Under each track beam of a robot hangs a thin upright plate that carries the wheel housings. When the robot turns on the spot, the ground pushes the wheels sideways and bends this plate. The part braces it at each wheel, on both sides.

Requirements, measured from the corner where the plate's face meets the beam's underside:

- The plate is 6.35 mm thick and about 116 mm wide at a wheel.
- The beam's underside reaches 37 mm outward at three wheels and 17 mm at the fourth. One part must serve all four.
- The crown of the wheel housing, a 56 mm cylinder, lies 64 mm down.
- The wheels' inner faces stand 41 mm out.
- Side load: 0.8 kN at the ground, 168 mm down.
- 1,600 a year, exposed to slurry.

The side load makes 800 × 168 = 134 N·m at the beam. The plate alone has a section modulus of 116 × 6.35² / 6 = 780 mm³, so it would see about 170 MPa at every turn. A pair of braces widens its root instead.

The bending moment grows towards the beam, so the shape does too. It is 10 mm wide at the housing's crown and 33 mm at the top, which stays 8 mm inside the wheels. An 8 mm upright edge at the outer corner avoids a sharp point that the weld would burn away. The full 64 mm height is welded to the plate.

At the fourth wheel only the inner 17 mm meets the beam. The root there is 40 mm across: one pair gives 3.04 × 40² / 6 = 810 mm³ and the plate adds about 120, so the weld's end would still see about 145 MPa at every turn, against 50 MPa at the other wheels. One pair is too weak there, so the track frame's designer is asked to weld in a second pair of the same part, 30 mm ahead of the first. The two pairs and the plate give 2 × 810 + 120 = 1,740 mm³, which brings the stress down to about 77 MPa and keeps a single shape. That makes 2,000 a year instead of 1,600.

It is laser cut from 3.04 mm S235, with no fold, and coated with the welded frame.

The model, in CadQuery:

```python
"""Keel gusset."""

import cadquery as cq

T_SHEET = 3.04
CARCASS = 7
RIB_H = 3
WHEEL_R = 66
WHEEL_Z = WHEEL_R + CARCASS + RIB_H
IDLER = (-508, 188)  # axis of the track's rear end wheel: place along the robot, and height above the floor, at which the beam's middle lies too
BEAM_H = 40
BEAM_Z = IDLER[1]
HOUSING_D = 56

BEAM_LOW = BEAM_Z - BEAM_H / 2

drop = WHEEL_Z + HOUSING_D / 2 - BEAM_LOW

# one brace; the frame needs a pair at each wheel, and two pairs at the fourth
result = (
    cq.Workplane("XY")
    .polyline([(0, drop), (10, drop), (33, -8), (33, 0), (0, 0)])
    .close()
    .extrude(T_SHEET)
)
```
